- Frame inside a drone's left wing that holds a removable servo cover and passes the servo's push into the wing.
- Datum: the aileron's hinge line at its horn; x forward, y down, z outboard.
- Plywood web: front face at x 14.
- Spar: 18 mm tube at x 124, y -3, at 4° to the hinge line.
- Inner face of the lower skin: y 10 at x 14, 13 at x 80, 15 at x 124.
- Cover: 2.5 thick, flush with the 0.8 mm skin, x 41.5 to 118, z -35 to 5.5. Two M3 screws at z -8, x 47 and 112.5.
- The servo, on the cover's back, passes through x 52.5 to 107 over the cover's full width.
- Spanwise sticks leave z -44 to 8.9 free, up to x 136.
- Push: 83 N along x, both ways, when stalled.
- Screws are undone often.
- 100 a year, and 100 mirrored.

A thin skin can't take 83 N at two screws. The frame ties cover, web and spar together, so the push ends in the wing's structure.

Its faces follow a curved skin, a flat web and a tube that runs at 4° to them. Sintered PA12 gives all of them in one piece.

It spans x 14.1 to 134. The rear part is bonded to the web; the front part cradles the spar from below in an 18.2 seat. A beam on the inboard side joins them. It is 7 to 8 thick and about 10 deep, and carries the push past the servo's opening. The outboard side stays open, because the servo needs the width there and the free room ends at z 8.9.

Along the skin the frame is 6.5 thick, for bonding. A recess with 0.4 play round the cover lets it lie flush. Bosses 9 across take M3 brass inserts, since threads cut in nylon would wear out with frequent service.

The model, in CadQuery:

```python
"""Aileron servo bay left."""

import math
import cadquery as cq

BOND = 0.15  # epoxy line between a skin and what it lies on
SKIN = 0.8
RIB = 3
CORE = SKIN + BOND
INSERT_L = 6
ROOT_CHORD, TIP_CHORD, TIP_SWEEP = 345, 190, 112
WING_FOIL = (0.14, 0.04)  # thickness and camber of NACA 4414
EDGE_HALF = 1.3  # blunt trailing edge of two drawn skins
PANEL_SPAN = 1040
SPAR_X = 242
OUTER_SPAR_Z = 10
OUTER_SPAR_D = 18
AILERON_CHORD = 0.24
AILERON_HORN = 490
WEB_FROM = 11
BAY_X, BAY_Z, BAY_FRONT, BAY_SIDE, BAY_H = (52.5, 107), (-35, 5.5), 134, 8, 6.5  # a servo's bay, measured from its horn
COVER_T, COVER_LAP, COVER_GAP, COVER_R, COVER_SCREW_Z = 2.5, 11, 0.4, 3, -8  # flush cover that carries the servo
FAR = 4000


def slab(x=(-FAR, FAR), y=(-FAR, FAR), z=(-FAR, FAR)):
    (x0, x1), (y0, y1), (z0, z1) = x, y, z
    return cq.Workplane("XY").box(x1 - x0, y1 - y0, z1 - z0, centered=False).translate((x0, y0, z0))


def wing_at(span):
    """Trailing edge, chord and aerofoil at a station of the outer wing."""
    part = span / PANEL_SPAN
    return TIP_SWEEP * part, ROOT_CHORD + (TIP_CHORD - ROOT_CHORD) * part, WING_FOIL


def foil_point(station, v, inset=0):
    """A point of a NACA four-digit section: v runs from -1 (trailing edge, below) through 0 (nose) to 1."""
    edge, chord, (thick, camber) = station

    def point(v):
        s = v * v
        half = 5 * thick * chord * (0.2969 * abs(v) - 0.126 * s - 0.3516 * s**2 + 0.2843 * s**3 - 0.1036 * s**4) + EDGE_HALF * s
        mean = camber * chord * ((0.8 * s - s * s) / 0.16 if s < 0.4 else (0.2 + 0.8 * s - s * s) / 0.36)
        return cq.Vector(edge + chord * (1 - s), mean + math.copysign(half, v), 0)

    way = (point(v + 1e-4) - point(v - 1e-4)).normalized()
    return point(v) + cq.Vector(-way.y, way.x, 0) * inset


def foil_steps(station, back):
    end = math.sqrt(1 - back / station[1])
    return [end * k / 16 for k in range(-16, 17)]


def foil_heights(station, x):
    """Lower and upper surface at x."""
    v = math.sqrt(1 - (x - station[0]) / station[1])
    return foil_point(station, -v).y, foil_point(station, v).y


def foil(span, inset, back):
    """What lies inset inside the section, ending back ahead of the trailing edge."""
    station = wing_at(span)
    points = [foil_point(station, v, inset) for v in foil_steps(station, back)]
    return (
        cq.Workplane("XZ", origin=(0, span, 0))
        .spline(points, parameters=[float(k) for k in range(len(points))])
        .close()
        .val()
    )


def aileron_hinge(span):
    """Middle of the section where the aileron is hinged."""
    edge, chord, _ = station = wing_at(span)
    x = edge + AILERON_CHORD * chord
    return cq.Vector(x, span, sum(foil_heights(station, x)) / 2)


def aileron_frame(span):
    """On the aileron's hinge line: x forward, y down, z outward along the hinge."""
    a, b = aileron_hinge(span), aileron_hinge(span + 1)
    return cq.Plane(origin=a, xDir=(b - a).cross(cq.Vector(0, 0, 1)), normal=b - a)


COVER_X = (BAY_X[0] - COVER_LAP, BAY_X[1] + COVER_LAP)
AILERON_LINK = aileron_frame(AILERON_HORN)
LOCAL = cq.Location(AILERON_LINK).inverse


def round_link(inset):
    """The panel near a link, in the link's coordinates: x forward, y down, z outward."""
    span = AILERON_LINK.origin.y
    panel = cq.Solid.makeLoft([foil(y, inset, 30) for y in (span - 70, span + 30)], True)
    return cq.Workplane(obj=panel.moved(LOCAL))


def cover_screws():
    """On the lower surface, z along the normal, in the panel's coordinates."""
    places = []
    for x in (BAY_X[0] - COVER_LAP / 2, BAY_X[1] + COVER_LAP / 2):
        p = AILERON_LINK.toWorldCoords((x, 0, COVER_SCREW_Z))

        def low(dx, dy):
            return foil_heights(wing_at(p.y + dy), p.x + dx)[0]

        slope_x, slope_y = low(0.5, 0) - low(-0.5, 0), low(0, 0.5) - low(0, -0.5)
        places.append(cq.Plane(origin=(p.x, p.y, low(0, 0)), xDir=(1, 0, slope_x), normal=(slope_x, slope_y, -1)))
    return places


def screw_rod(place, start, length, d):
    """A rod into the panel from start below the surface, in the link's coordinates."""
    return cq.Workplane(place).workplane(offset=-start).circle(d / 2).extrude(-length).val().moved(LOCAL)


def servo_bay():
    """Bonded to skin, web and spar."""
    inside = round_link(CORE)
    screws = cover_screws()
    rear, inner, outer = WEB_FROM + RIB + 0.1, BAY_Z[0] - BAY_SIDE, BAY_Z[1] - 0.1
    room = (
        inside.translate((0, -BAY_H, 0))
        .cut(slab(x=(COVER_X[1] + 2, FAR), y=(2, FAR)))
        .cut(slab(y=(3, FAR), z=(-FAR, BAY_Z[0] - 1)))  # a deep beam takes the servo's push to the spar
    )
    recess = (
        cq.Workplane("XZ")
        .center(sum(COVER_X) / 2, sum(BAY_Z) / 2)
        .rect(COVER_X[1] - COVER_X[0] + 2 * COVER_GAP, BAY_Z[1] - BAY_Z[0] + 2 * COVER_GAP)
        .extrude(-30)
        .edges("|Y")
        .fillet(COVER_R + COVER_GAP)
        .cut(round_link(COVER_T))
    )
    spar = (
        cq.Workplane("XZ", origin=(SPAR_X, 0, OUTER_SPAR_Z))
        .circle((OUTER_SPAR_D + 0.2) / 2)
        .extrude(-PANEL_SPAN)
        .val()
        .moved(LOCAL)
    )

    bay = inside.intersect(slab((rear, BAY_FRONT), (0, FAR), (inner, outer))).cut(room)
    for place in screws:
        bay = bay.union(cq.Workplane(obj=screw_rod(place, COVER_T + 1, INSERT_L, 9)))
    bay = (
        bay.cut(recess)
        .cut(slab(x=BAY_X, z=(BAY_Z[0], FAR)))
        .cut(slab(x=(rear + 4, COVER_X[0] - BAY_SIDE), z=(BAY_Z[0], outer - 5)))
        .cut(cq.Workplane(obj=spar))
    )
    for place in screws:
        bay = bay.cut(cq.Workplane(obj=screw_rod(place, 0, COVER_T + INSERT_L + 2, 4)))
    return bay


result = servo_bay()
```
